- Inner half of a clamp that ties a drone's leg to its payload tray.
- Datum: the leg's axis at the clamp's mid-height; x outward.
- The leg is a thin aluminium tube, 20 mm across with a 0.6 mm wall, leaning 20 degrees outward as it goes down. It must not be dented.
- The tray's underside lies 3.5 mm above the datum. Its limb is 17 mm wide, ends at x = -16 and has a screw hole for M3 at x = -26.
- The outer half closes from outside with two M3 x 12 screws at y = ±16.5. Its ears are 5.4 mm thick.
- Both halves go on sideways, with the leg already in place.
- The leg pulls outward with 72 N at rest, about 0.7 kN in the hardest landing.
- 1,200 a year, outdoors.

The thin tube sets the rule here: the squeeze must come from the geometry and not from the fitter's wrist. The seat is bored to 20 mm at 20 degrees, and the ear face stops 0.1 mm short of the leg's axis. The screws draw the two halves' ears together and can then squeeze no further.

A slanted seat would catch on the tube when pushed on level. Chamfers about 1 mm deep along its edges let the half go straight on.

The piece is milled from 6061-T6, 7 mm thick, with its flat top against the tray. A tongue 14 mm wide runs 39 mm inboard under the tray's limb and is tapped for the tray screw. The ears are 7.4 mm deep and tapped M3, and the 12 mm screws engage about 6.4 mm of thread. Threads in this half leave the outer one with plain holes, so both clamp screws are driven from outside.

The part in CadQuery (millimetres):

```python
"""Collar saddle."""

import cadquery as cq

M3 = 3
LEG_SPLAY = 20
STRUT_D = 20
COLLAR_T, COLLAR_W, COLLAR_SCREW_Y = 7, 41, 16.5
COLLAR_GAP, COLLAR_LEAD, COLLAR_MOUTH = 0.2, 1, 3  # the screws draw the ears together, which sets the squeeze on the strut
SADDLE_L, SADDLE_W, SADDLE_EAR, SADDLE_SCREW = 39, 14, 7.5, 26


def outline(*corners):
    """A plate through corners (x, y), or (x, y, radius) where one is rounded."""
    plate = cq.Workplane("XY").polyline([c[:2] for c in corners]).close().extrude(COLLAR_T / 2, both=True)
    for x, y, radius in [c for c in corners if len(c) > 2]:
        plate = plate.edges(cq.selectors.NearestToPointSelector((x, y, 0))).fillet(radius)
    return plate


def collar_mouth():
    """A chamfer along both edges of each half's seat, so that the half goes straight onto the slanted strut."""
    edge = STRUT_D / 2 + COLLAR_LEAD
    half = [(COLLAR_MOUTH, edge - COLLAR_MOUTH), (0, edge), (-COLLAR_MOUTH, edge - COLLAR_MOUTH)]
    return outline(*half, *[(-x, -y) for x, y in half])


def saddle_plate():
    half = [(-COLLAR_GAP / 2, COLLAR_W / 2), (-SADDLE_EAR, COLLAR_W / 2, 1.5), (-SADDLE_EAR, 12, 3.5), (-2 * SADDLE_EAR, SADDLE_W / 2, 6), (-SADDLE_L, SADDLE_W / 2, 2)]
    return outline(*half, *[(x, -y, *r) for x, y, *r in half[::-1]]).cut(collar_mouth())


def collar_half(plate, screw_hole):
    strut = (
        cq.Workplane("XY")
        .transformed(rotate=(0, -LEG_SPLAY, 0))
        .circle(STRUT_D / 2)
        .extrude(COLLAR_W, both=True)
    )
    screws = (
        cq.Workplane("YZ")
        .pushPoints([(-COLLAR_SCREW_Y, 0), (COLLAR_SCREW_Y, 0)])
        .circle(screw_hole / 2)
        .extrude(SADDLE_L, both=True)
    )
    return plate.cut(strut).cut(screws)


saddle_screw = cq.Workplane("XY").center(-SADDLE_SCREW, 0).circle(M3 / 2).extrude(COLLAR_T, both=True)

result = collar_half(saddle_plate(), M3).cut(saddle_screw)
```
